A forward-looking board camera needs an upright mount at the nose of a small aircraft.

Datum: the lens axis, at the mount's rear face.
- Camera: 32 × 32 mm board, M2 holes on a 28 mm square, M12 lens holder. It should go in with its lens fitted.
- Fixing: the underside of a flat deck, 11.95 mm below the axis. Two M2.5 screws come up through the deck, 20.5 mm to each side and 10 mm forward.
- Room: a second deck lies 17 mm below the axis, and a cover 17.5 mm above it. The opening in the upper deck is 54 mm wide and reaches 3.8 mm forward.
- Load: a 20 N knock on the top edge.
- Quantity: 1,500 a year.

An upright face and a horizontal fixing suggest one bent sheet: 1.5 mm stainless steel 301, quarter hard, laser-cut, with two ears bent forward at a 2 mm inside radius. The ears lie under the deck, and the screws clamp them there.

The face is 33 mm square, so it clears the lower deck by 0.5 mm and the cover by 1 mm. A 21 mm gap, open at the top, lets the camera drop in with its lens on. Sloping shoulders carry the load out to the ears, and a round relief parts each ear from the face so that the bend doesn't tear.

The knock acts 29.2 mm above the ears: 20 × 29.2 = 584 N·mm. Beside its 2.9 mm hole each ear keeps 4.9 mm of width, so the stress is 584 / (2 × 4.9 × 1.5² / 6) = 159 MPa when both share the knock. But the lens gap splits the top edge, and a knock on one upright alone puts 584 / (4.9 × 1.5² / 6) = 318 MPa on its ear. Aluminium 5052-H32 would bend there: it yields at about 190 MPa, and the stress is 1.7 times that. The stainless sheet yields at about 515 MPa, 1.6 times the stress, so it holds. The plate weighs about 10 g, against 3.4 g in aluminium.

CAD program (FreeCAD, mm):

```python
"""Camera plate, of stainless steel 301, quarter hard. The origin is on the lens axis, in the rear face; +y points up and +z forward."""

import math
import FreeCAD as App
import Part
from FreeCAD import Vector

LEG_H = 30
LOWER_T = 1.6  # lower deck
ARM_T = 5
END_PLAY = 0.05  # between the aircraft's arms and the upper deck
Z_ARM = LEG_H + LOWER_T
Z_UPPER = Z_ARM + ARM_T + END_PLAY
SCREW_WIDE = 2.9  # the ears' holes, with play for an M2.5 screw
M2_FREE = 2.2
ROUND = "round"
HEAD_POSTS = [(-20.5, 62), (-31.5, 26)]
CAMERA_Y, CAMERA_Z = 52, Z_ARM + 17  # a driver reaches the lower holes between the decks
CAMERA_PITCH, CAMERA_W, CAMERA_T = 28, 33, 1.5
LENS_GAP = 21  # open at the top, so that the camera drops in with its lens on
EAR_IN, EAR_OUT, EAR_END = 18, 26.5, 3.2  # two ears are clamped under the upper deck by the two M2.5 screws
EAR_IN_R, EAR_OUT_R = 1.5, 6
EAR_BEND_R, EAR_ANGLE = 2, 90
SHOULDER_OUT, SHOULDER_IN = 3.5, 10  # above the bend
EAR_BEND_Y = Z_UPPER + EAR_BEND_R - CAMERA_Z  # where the bend begins
EAR_X, EAR_SCREW = HEAD_POSTS[0][0], HEAD_POSTS[0][1] - CAMERA_Y - CAMERA_T - EAR_BEND_R  # from the end of the bend


def both_sides(points):
    """Places on the left, and their twins on the right."""
    return [(side * p[0], *p[1:]) for p in points for side in (1, -1)]


def mirrored(nodes):
    return [(-x, *rest) for x, *rest in reversed(nodes)]


def tangent_arc(start, way, end):
    """An arc that leaves the start in the direction given, a unit vector."""
    chord = end - start
    half = chord.Length / 2
    chord.normalize()
    middle = start + (way + chord) * (half / (1 + way.dot(chord)))
    return Part.Arc(start, middle, end).toShape()


def outline(nodes):
    """A face of straight lines and tangent arcs through a list of corners and circles."""
    centres = [Vector(n[0], n[1], 0) for n in nodes]
    radii = [n[2] if ROUND in n else 0 for n in nodes]
    runs = []  # the straight from each node to the next: start, end, direction
    for a, b, ra, rb in zip(centres, centres[1:] + centres[:1], radii, radii[1:] + radii[:1]):
        way = b - a
        lean = math.asin(max(-1, min(1, round((ra - rb) / way.Length, 12))))
        way.normalize()
        way = App.Rotation(Vector(0, 0, 1), math.degrees(lean)).multVec(way)
        out = Vector(way.y, -way.x, 0)
        runs.append((a + out * ra, b + out * rb, way))
    bends = []  # the arc at each node: start, end, direction at the start
    for node, (_, arrive, way_in), (leave, _, way_out) in zip(nodes, runs[-1:] + runs, runs):
        back = 0 if ROUND in node else node[2] * math.tan(way_in.getAngle(way_out) / 2)
        bends.append((arrive - way_in * back, leave + way_out * back, way_in))
    edges = []
    for node, (start, end, way), (onward, _, way_on) in zip(nodes, bends, bends[1:] + bends[:1]):
        if (onward - end).dot(runs[len(edges) and nodes.index(node)][2]) < -1e-5:
            raise ValueError(f"the radii after {node} overlap")
        if (end - start).Length > 1e-5:
            edges.append(tangent_arc(start, way, end))
        if (onward - end).Length > 1e-5:
            edges.append(Part.LineSegment(end, onward).toShape())
    return Part.Face(Part.Wire(edges))


CAMERA_HOLES = both_sides([(-CAMERA_PITCH / 2, way * CAMERA_PITCH / 2) for way in (1, -1)])


def camera_face(ear):
    """The flat outline, with ears that reach so far beyond the start of their bend. A round relief parts each from the middle."""
    half, relief = CAMERA_W / 2, (EAR_IN - CAMERA_W / 2) / 2
    left = [(-LENS_GAP / 2, -LENS_GAP / 2, 4), (-LENS_GAP / 2, half, 1.5), (-half, half, 1.5),
            (-half, EAR_BEND_Y + SHOULDER_IN, 3), (-EAR_OUT, EAR_BEND_Y + SHOULDER_OUT, 2),
            (-EAR_OUT, EAR_BEND_Y - ear, EAR_OUT_R if ear else 0), (-EAR_IN, EAR_BEND_Y - ear, EAR_IN_R if ear else 0),
            (-half - relief, EAR_BEND_Y + relief, -relief, ROUND), (-half, -half, 1.5)]
    return outline(left + mirrored(left))


bend = Vector(0, EAR_BEND_Y, CAMERA_T + EAR_BEND_R)
ear_plane = App.Placement(bend, App.Rotation(Vector(1, 0, 0), -EAR_ANGLE)) * App.Placement(
    Vector(0, 0, -CAMERA_T - EAR_BEND_R), App.Rotation())
ear_nodes = [(-EAR_IN, 0, 0), (-EAR_OUT, 0, 0), (-EAR_OUT, -EAR_SCREW - EAR_END, EAR_OUT_R), (-EAR_IN, -EAR_SCREW - EAR_END, EAR_IN_R)]

plate = camera_face(0).extrude(Vector(0, 0, CAMERA_T))
for x, y in CAMERA_HOLES:
    plate = plate.cut(Part.makeCylinder(M2_FREE / 2, CAMERA_T + 2, Vector(x, y, -1)))

ears = []
for x in (-EAR_OUT, EAR_IN):
    width = EAR_OUT - EAR_IN
    section = Part.Face(Part.makePolygon([
        Vector(x, EAR_BEND_Y, 0), Vector(x + width, EAR_BEND_Y, 0),
        Vector(x + width, EAR_BEND_Y, CAMERA_T), Vector(x, EAR_BEND_Y, CAMERA_T),
        Vector(x, EAR_BEND_Y, 0)]))
    ears.append(section.revolve(bend, Vector(-1, 0, 0), EAR_ANGLE))
for nodes, (x, y) in zip((ear_nodes, mirrored(ear_nodes)), both_sides([(EAR_X, -EAR_SCREW)])):
    ear = outline(nodes).extrude(Vector(0, 0, CAMERA_T))
    ear = ear.cut(Part.makeCylinder(SCREW_WIDE / 2, CAMERA_T + 2, Vector(x, y, -1)))
    ears.append(ear.transformed(ear_plane.toMatrix()))

result = plate.fuse(ears).removeSplitter()
Part.show(result)
```
